- Job: in the end cap of a rodless air cylinder, hold the end of the soft sealing belt and locate the end of the steel dust band above it.
- Datum: x inward from the cap's end face, z up from the band's underside.
- Channel in the cap: 9.4 wide, 30 long, open at the end face; floor at z -4.4, with a trough down to z -5.2 along each side.
- Belt: polyurethane, 9 wide across its thin lips and 5.8 above them, runs to the end face. Two ribs stand 2.8 apart, tops at z -1.6; the web between them is at z -3.1 and 1.2 thick.
- Band: 8.6 wide, 0.15 thick, ends at x 5, with a 3.6 mm hole at x 27.1.
- A plate at z 1.7 presses on the band through a ridge from x 8.5 to 24.5.
- The belt is dragged along x at every stroke and must not creep. Dust must not get in at the end face.
- Oily air, 5 to 60 °C; 6,000 a year.

The space between band and belt is stepped, so the clamp is a small moulding in acetal, which oil does not harm.

Its body is 9 mm wide and 1.6 high and fills the space from the band to the rib tops. A keel 2.2 wide goes down between the ribs, with 0.3 mm free on each side, and reaches the web at z -3.1. So the ridge's force passes through band and clamp to ribs and web alike.

Three teeth under the keel, 0.45 mm high and 6 mm apart, lie below the ridge and bite into the 1.2 mm web. They hold the belt by shape as well as by friction.

A 2.4 mm stud stands up through the band's 3.6 mm hole. The difference leaves room to set the band's slack. At 1.5 mm high it stays under the plate.

At the end face a tab 11 wide and 8.2 high covers the open channel. The channel goes down to z -5.2 and the tab to z -5.7. A tab that ended at z -2.9, just above the web, would leave a gap about 1.8 wide and up to 2.3 high on each side of the belt, where dust can get in. The tab lies on the end face without a seal, so dust there is still to be tested.

The part in CadQuery (millimetres):

```python
"""Belt clamp. Origin: on the cap's end face, at the band's seat. Here x points out of the cap, against the brief's x.

BEAD_X (the middle of the plate's ridge, or bead) and STUD_X count from the cap's inner face."""

import cadquery as cq

SEAT_Y = 4.5
BELT_W = 2 * SEAT_Y
BELT_WEB_Z = 33.7
BELT_RIB_Z = 35.2
BAND_Z = 36.8
CAP_L = 30
BEAD_X = 13.5
CLAMP_L, CLAMP_KEEL_W = 29, 2.2
TEETH, TOOTH_PITCH, TOOTH_L, TOOTH_H = 3, 6, 1, 0.45  # under the bead; they bite into the belt
CLAMP_TAB = (1, 11, 8.2)  # covers the channel's open end to 0.5 below its troughs
STUD_X, STUD_D, STUD_H = 2.9, 2.4, 1.5  # the clamp's stud goes through the band and catches behind the bead

strip = cq.Workplane(origin=(-CLAMP_L / 2, 0, 0)).rect(CLAMP_L, BELT_W).extrude(BELT_RIB_Z - BAND_Z)
keel = cq.Workplane(origin=(-CLAMP_L / 2, 0, 0)).rect(CLAMP_L, CLAMP_KEEL_W).extrude(BELT_WEB_Z - BAND_Z)
teeth = (
    cq.Workplane(origin=(BEAD_X - CAP_L, 0, BELT_WEB_Z - BAND_Z))
    .rarray(TOOTH_PITCH, 1, TEETH, 1)
    .rect(TOOTH_L, CLAMP_KEEL_W)
    .extrude(-TOOTH_H)
)
tab = cq.Workplane(origin=(0, 0, -1.6)).box(*CLAMP_TAB, centered=(False, True, True))
stud = cq.Workplane(origin=(STUD_X - CAP_L, 0, 0)).circle(STUD_D / 2).extrude(STUD_H)

result = strip.union(keel).union(teeth).union(tab).union(stud)
```
